A captive nut joins a lathe's draw tube to the plunger of its chuck. Datum: the front face of the ring that holds the nut in.
- Draw tube: M85 x 2 male thread, coming from behind.
- Ring: bore 94.2 mm, 15 mm long, its front edge chamfered 1.2. It takes the pull of 43 kN.
- Plunger pocket ahead of the datum: 102.6 mm across for 6 mm, then narrowing from 95 to 87 mm at 12 mm. It takes the push.
- Behind: at full stroke the spindle's nose stands 17 mm from the datum.
- The setter turns the nut from the front through an 80 mm opening, and it must then stay put: a sprung 4.5 mm ball presses on it radially, 7.5 mm behind the datum.
- Bar of 65 mm passes through.
- Yearly need: 2,000.

There are only 4.5 mm of wall between the M85 thread and the ring's bore, so the load path has to be short. The thread is 20 mm long and runs on under the flange; its run-out relief lies 4 mm ahead of the flange's bearing face, where the pull no longer passes. Behind the flange the tension averages 43,000 / 1,265 mm² = 34 MPa, but the flange also bends the neck. The flange is 5.7 mm thick, 0.3 less than its pocket so that the nut turns freely, and a 1.2 mm fillet eases the corner under it.

Turned from heat-treated 42CrMo4 tube, it needs no further hardening. The rear end stops 16 mm behind the datum, 1 mm short of the spindle's nose.

A collar bored 75 mm closes the front and has four wrench slots. Twelve shallow dimples catch the ball, one every 0.17 mm of travel along the thread.

CAD program (build123d, mm):

```python
"""Draw nut.

Drawn about the chuck's axis Z, which points to the front, with z = 0 at the chuck's front face; the datum, the ring's front face, lies at z = RING_SEAT.
"""

from math import radians, tan
from build123d import *

EDGE = 0.5
BODY_L = 100
RECESS_DEPTH = 5
STROKE = 19
ADAPTER_T = 18
SPINDLE_NOSE = 16
ADAPTER_FRONT = RECESS_DEPTH - BODY_L
ADAPTER_REAR = ADAPTER_FRONT - ADAPTER_T
RING_T = 15
RING_SEAT = -61
THROUGH_D = 75
NUT_D, NUT_TIP_D, FLANGE_D, FLANGE_T, FLANGE_R = 94, 86, 102, 6, 1.2
NUT_REAR = ADAPTER_REAR + SPINDLE_NOSE + STROKE + 1  # at full stroke it stays 1 ahead of the spindle's nose
NUT_PLAY = 0.3
DRAW_THREAD = 85
DRAW_L = 20
THREAD_RELIEF_D, THREAD_RELIEF_W, COLLAR_T = 85.5, 3.5, 4  # the relief lies ahead of the loaded neck
COLLAR_Z = NUT_REAR + DRAW_L + THREAD_RELIEF_W
NUT_TIP, FLANGE_SEAT = COLLAR_Z + COLLAR_T, RING_SEAT + FLANGE_T
WRENCH_SLOTS, WRENCH_D, WRENCH_CIRCLE = 4, 8, 73
DIMPLES, DIMPLE_D, DIMPLE_DEPTH = 12, 3, 0.3  # the ball climbs out at 42 degrees, also when dry
DETENT_Z = RING_SEAT - RING_T / 2


def radial(r, angle, z):
    """A place that faces outward."""
    return Rot(Z=angle) * Pos(r, 0, z) * Rot(Y=90)


def turned(outline):
    """A piece turned about Z from (diameter, z) corners."""
    with BuildPart() as p:
        with BuildSketch(Plane.XZ):
            Polygon(*[(d / 2, z) for d, z in outline], align=None)
        revolve(axis=Axis.Z)
    return p.part


def bore(d, depth, drilled=0, tip_d=None, mouth=0):
    """The room of a hole along -Z; a drill of tip_d goes on to `drilled` and ends in its point."""
    outline = [(0, 1), (d + 2 * mouth, 1), (d + 2 * mouth, 0), (d, -mouth)] if mouth else [(0, 1), (d, 1)]
    outline.append((d, -depth))
    if drilled:
        tip_d = tip_d or d
        outline += [(tip_d, -depth), (tip_d, -drilled), (0, -drilled - tip_d / 2 / tan(radians(59)))]
    else:
        outline.append((0, -depth))
    return turned(list(dict.fromkeys(outline)))


FLANGE_FRONT = FLANGE_SEAT - NUT_PLAY
NUT_NOSE = [(NUT_TIP_D, NUT_TIP), (NUT_D, FLANGE_FRONT), (FLANGE_D - 2, FLANGE_FRONT), (FLANGE_D, FLANGE_FRONT - 1)]

with BuildPart() as p:
    add(turned([
        (THROUGH_D, NUT_TIP), (THROUGH_D, COLLAR_Z), (THREAD_RELIEF_D, COLLAR_Z), (THREAD_RELIEF_D, NUT_REAR + DRAW_L),
        (DRAW_THREAD, NUT_REAR + DRAW_L), (DRAW_THREAD, NUT_REAR + EDGE), (DRAW_THREAD + 2 * EDGE, NUT_REAR),
        (NUT_D - 2 * EDGE, NUT_REAR), (NUT_D, NUT_REAR + EDGE), (NUT_D, RING_SEAT), (FLANGE_D, RING_SEAT), *NUT_NOSE[::-1]]))
    under_flange = p.edges().filter_by_position(Axis.Z, RING_SEAT, RING_SEAT).filter_by(GeomType.CIRCLE)
    fillet(under_flange.sort_by(SortBy.RADIUS)[0], FLANGE_R)
    with Locations((0, 0, NUT_TIP)), PolarLocations(WRENCH_CIRCLE / 2, WRENCH_SLOTS):
        Hole(WRENCH_D / 2, COLLAR_T)
    with Locations(*[radial(NUT_D / 2, k * 360 / DIMPLES, DETENT_Z) for k in range(DIMPLES)]):
        add(bore(DIMPLE_D, DIMPLE_DEPTH, DIMPLE_DEPTH), mode=Mode.SUBTRACT)

result = p.part
```
